The fixed elbow of a robot dinosaur's arm needs a piece that hides the joint. The upper arm, a rounded bar of 19 × 14.4 mm, runs square into the forearm's upper end. That end is an open shell with a flat oval rim about 33 × 21 mm, and the hole round the bar must be closed to fingers and dust. A trim plate glued on the forearm ends level with the rim and stands 1.5 mm proud of the shell along about 25 of the rim's 33 mm. The upper arm is free for 15 mm above the rim; beyond that a shoulder cover begins. The only load is a child's grip when posing the arm. Each toy has two arms and 100,000 toys are made a year.

The piece does two jobs: it is a lid for the open forearm and a cuff round the bar.

The lid is a plate 1.2 mm thick with the outline of the forearm's own rim, so the lid and the bare shell run into each other without a step. Where the trim plate lies on the shell, its edge stands 1.5 to 2 mm outside the lid. The cuff rises from it and is glued to the bar. It ends 5 mm above the forearm's rim on one side and 8 mm above it on the other, because its top is cut at 8°, which looks less like a plain ring. Both heights stay well below the shoulder cover.

The opening fits the bar with 0.03 mm to spare at the top and widens slightly toward the forearm. That is the mould's draft, and it puts the closest fit where the joint is seen. The cuff's wall is 1.4 mm at the top and about 1.7 mm at the foot.

It is moulded in black ABS and pushed on along the arm before the forearm is closed.

CAD program (CadQuery, mm):

```python
"""Elbow collar. Drawn with Z up the arm, from the forearm's top."""

import math
import cadquery as cq

DRAFT = math.tan(math.radians(0.7))
LEAN = math.tan(math.radians(2))  # of a sculpted shell at its parting line
ARM_TILT = 5
UPPER_ARM = 9.5, 7.2, 2.8  # half height, half width, fullness
COLLAR_H = 8
FOREARM_TILT = 46
ELBOW_BEND = 90 - ARM_TILT - FOREARM_TILT
FOREARM = [(-18, -12, 9, -8, 9, 2.6, 2.4), (-4, -12, 12, -6, 10.5, 2.6, 2.4), (12, -12.5, 14, -2, 11, 2.4, 2.4), (32, -10.5, 14.5, 2, 9.5, 2.4, 2.4),
           (54, -6.5, 12.5, 3, 7, 2.6, 2.6),
           (76.5, -6, 6.5, 0, 5, 3, 3)]
FOREARM_END = 6.5, 4, 2


def fair(rows, x):
    """The sizes at x, on smooth curves through the rows that never overshoot them."""
    k = min(max(sum(r[0] <= x for r in rows) - 1, 0), len(rows) - 2)
    step = rows[k + 1][0] - rows[k][0]
    t, sizes = (x - rows[k][0]) / step, []
    for i in range(1, len(rows[0])):
        rates = [(b[i] - a[i]) / (b[0] - a[0]) for a, b in zip(rows, rows[1:])]
        p, q = (2 * u * v / (u + v) if u * v > 0 else 0 for u, v in ((rates[max(k - 1, 0)], rates[k]), (rates[k], rates[min(k + 1, len(rates) - 1)])))
        square, cube = 3 * rates[k] - 2 * p - q, p + q - 2 * rates[k]
        sizes.append(rows[k][i] + step * t * (p + t * (square + t * cube)))
    return sizes


def stations(rows, end):
    """The sections of a sculpted body with a rounded far end, closer together where it turns."""
    first, last = rows[0][0], rows[-1][0]
    fine = []
    for k in range(8, 393):
        x = first + (last - first) * (1 - math.cos(math.pi * k / 400)) / 2
        bottom, top, level, half, *full = fair(rows, x)
        down, up = level - bottom, top - level
        if last - x < end[0]:
            u = 1 - (last - x) / end[0]
            across, high = ((1 - u ** power) ** (1 / power) for power in end[1:])
            down, up, half = down * high, up * high, half * across
        fine.append((x, level, down, up, half, *full))
    gaps = [math.dist(a[:5], b[:5]) for a, b in zip(fine, fine[1:])]
    slants = [[math.atan2(b[j] - a[j], b[0] - a[0]) for j in (2, 3, 4)] for a, b in zip(fine, fine[1:])]
    pitch = [1 / max(16 / (last - first), min(3 * max(abs(p - q) for p, q in zip(a, b)) / gap, 0.7))
             for a, b, gap in zip(slants, slants[1:] + slants[-1:], gaps)]
    for order in (range(len(gaps)), range(len(gaps))[::-1]):  # the pitch changes gradually
        for i, j in zip(order, order[1:]):
            pitch[j] = min(pitch[j], pitch[i] + 0.18 * gaps[j])
    run = [0]
    for gap, step in zip(gaps, pitch):
        run.append(run[-1] + gap / step)
    count = math.ceil(run[-1])
    return [fine[min(sum(r <= run[-1] * k / count for r in run), len(fine) - 1) - (k == 0)] for k in range(count + 1)]


def quarter(wide, high, fullness, lean):
    """Poles (across, along the pull) of a quarter section, from the parting line to its crest."""
    k = (2 ** (-1 / fullness) - 0.5) / 0.375
    return [(wide, 0), (wide - min(lean * k * high, wide * (1 - k) / 2), k * high), (k * wide, high), (0, high)]


def section(x, level, down, up, half, full_down, full_up, lean=LEAN):
    """A closed section across X, with Y as its height."""
    edges = []
    for pull in (1, -1):
        for hand in (pull, -pull):
            size, fullness = (up, full_up) if hand > 0 else (down, full_down)
            points = [cq.Vector(x, level + hand * across, pull * along) for across, along in quarter(size, half, fullness, lean)]
            edges.append(cq.Edge.makeBezier(points if hand == pull else points[::-1]))
    return cq.Wire.assembleEdges(edges)


def sculpt(rows, end):
    """A smooth body along X, parted in its middle plane."""
    wires = []
    sections = stations(rows, end)
    for i, sizes in enumerate(sections):
        a, b = sections[max(i - 1, 0)], sections[min(i + 1, len(sections) - 1)]
        lean = LEAN * min(math.hypot(1, max(abs(b[j] - a[j]) for j in (2, 3)) / (b[0] - a[0])), 3)
        wires.append(section(*sizes, lean))
    return cq.Workplane(obj=cq.Solid.makeLoft(wires))


# the forearm's outline where the collar stands on it
lid = (
    sculpt(FOREARM, FOREARM_END)
    .rotate((0, 0, 0), (0, 0, 1), ELBOW_BEND)
    .rotate((0, 0, 0), (0, 1, 0), 90)
    .intersect(cq.Workplane("XY").box(900, 900, 900).translate((0, 0, -450)))
    .faces(">Z")
    .val()
)

# the upper arm's opening, with 0.03 clearance
high, wide, full = UPPER_ARM
ends = []
for x in (-15, 5):
    grown = (x + COLLAR_H) * 1.5 * DRAFT + 0.03
    ends.append(section(x, 0, high + grown, high + grown, wide + grown, full, full))
arm = cq.Workplane(obj=cq.Solid.makeLoft(ends, True)).rotate((0, 0, 0), (0, 1, 0), 90)

foot = cq.Sketch().rect(18.2, 22.8).vertices().fillet(7.5)
rim = cq.Sketch().rect(17.2, 21.8).vertices().fillet(7)
sleeve = (
    cq.Workplane("XY", origin=(0, 0, 1.2))
    .placeSketch(foot, rim.moved(cq.Location(cq.Vector(0, 0, COLLAR_H - 1.2))))
    .loft(ruled=True)
)

slope = (
    cq.Workplane("XY")
    .box(40, 40, 10, centered=(True, True, False))
    .rotate((0, 0, 0), (1, 0, 0), 8)
    .translate((0, 0, COLLAR_H - 1.5))
)

collar = (
    cq.Workplane(obj=cq.Solid.extrudeLinear(lid, cq.Vector(0, 0, 1.2)))
    .union(sleeve)
    .cut(arm)
    .cut(slope)
)

result = collar
```
